At each end of our snow auger, a steel tube of 60 mm diameter and 3 mm wall has to be centred on a shaft of 19.97 mm. The part between them is yours. Measure from the tube's end: the shaft enters from outside and reaches 54 mm in.

An M4 bolt crosses tube, hub and shaft 10 mm inside the tube's end. It is meant to shear at 42 N m when the auger jams. The shaft then turns inside the stopped hub until the motor is shut off, and must neither seize nor wobble. In normal work everything spins together at 1,210 rpm, so both ends have to run true to each other.

Snow and salt reach the joint. Two per machine, 240 a year.

The hub is a plug that becomes a plain bearing for a few seconds after a jam. I turn it from S235 bar, because it is welded into the tube.

The plug is 53.6 mm in the tube's 54 mm bore and goes 52 mm deep. With the 4 mm flange outside, the shaft is held over 56 mm, nearly three times its diameter, which keeps it straight when the bolt has gone. The 20 mm bore leaves 0.03 mm for grease. Welding would pull two finished bores out of line, so both are reamed together afterwards. The program shows the finished hub; turned like that, it would leave the reamer nothing to cut. Turn the bore to 19 mm before welding: 0.5 mm a side covers the plug's 0.2 mm of play in the tube and the weld's pull, and a boring bar takes most of it before the reamer. Drill the cross hole after that, through the finished bore's axis, and pass the reamer through once more: the drill leaves a burr in the bore, and the shaft has only 0.015 mm a side.

The flange is 58 mm, 1 mm inside the tube's surface all round. That step gives the weld a place to sit and stops the hub at the right depth. The 4.1 mm cross hole fits the M4 bolt closely, so the bolt is cut at the shaft's surface rather than bent in a loose hole.

Without fresh grease, salt water would rust the shaft fast in the hub, and then the bolt could no longer let the auger go in a jam. So an M6 grease nipple sits 30 mm inside the tube's end, with a 5 mm hole through tube and hub to the bore. It is a quarter turn from the cross hole and opposite the outer end of the auger's flight, which leaves 30 mm to the nearest turn for the grease gun.

Through a loose tube wall, the grease would escape into the 0.2 mm between plug and tube sooner than enter the shaft's 0.015 mm. I therefore ask the tube's designer for a 12 mm hole at that place at each end. Fill it with weld down to the hub and grind it flush. Then drill through the weld and tap it 8 mm deep, before reaming. I also ask that the tube's cross holes be left out until they are drilled together with the hub's. Grease it every season with the bolt out, turning the shaft in the hub.

The part in CadQuery (millimetres):

```python
"""Auger hub."""

import cadquery as cq

LEAD_IN = 0.5
AUGER_TUBE_D = 60
AUGER_TUBE_L = 648
PLUG_D = 53.6
PLUG_L = 52
PLUG_FLANGE = 4
PLUG_BORE = 20  # as reamed after welding; turn it to 19 before
SHEAR_Y = 314
SHEAR_D = 4.1  # drilled after reaming, through the bore's axis
NIPPLE_Z = -30
NIPPLE_HOLE_D = 5  # drilled after welding and tapped M6 from outside, for a grease nipple

PLUG_HOLE_Z = SHEAR_Y - AUGER_TUBE_L / 2

r, bore, rim = PLUG_D / 2, PLUG_BORE / 2, AUGER_TUBE_D / 2 - 1
hub = (
    cq.Workplane("XZ")
    .polyline([
        (bore, LEAD_IN - PLUG_L),
        (bore + LEAD_IN, -PLUG_L),
        (r - 1, -PLUG_L),
        (r, 1 - PLUG_L),
        (r, 0),
        (rim, 0),
        (rim, PLUG_FLANGE),
        (bore + LEAD_IN, PLUG_FLANGE),
        (bore, PLUG_FLANGE - LEAD_IN),
    ])
    .close()
    .revolve(360, (0, 0), (0, 1))
)
hub = hub.cut(
    cq.Workplane("XZ", origin=(0, 0, PLUG_HOLE_Z)).circle(SHEAR_D / 2).extrude(PLUG_D, both=True)
)
hub = hub.cut(  # on one side only, away from the flight's outer end
    cq.Workplane("YZ", origin=(0, 0, NIPPLE_Z)).circle(NIPPLE_HOLE_D / 2).extrude(-PLUG_D)
)

result = hub
```
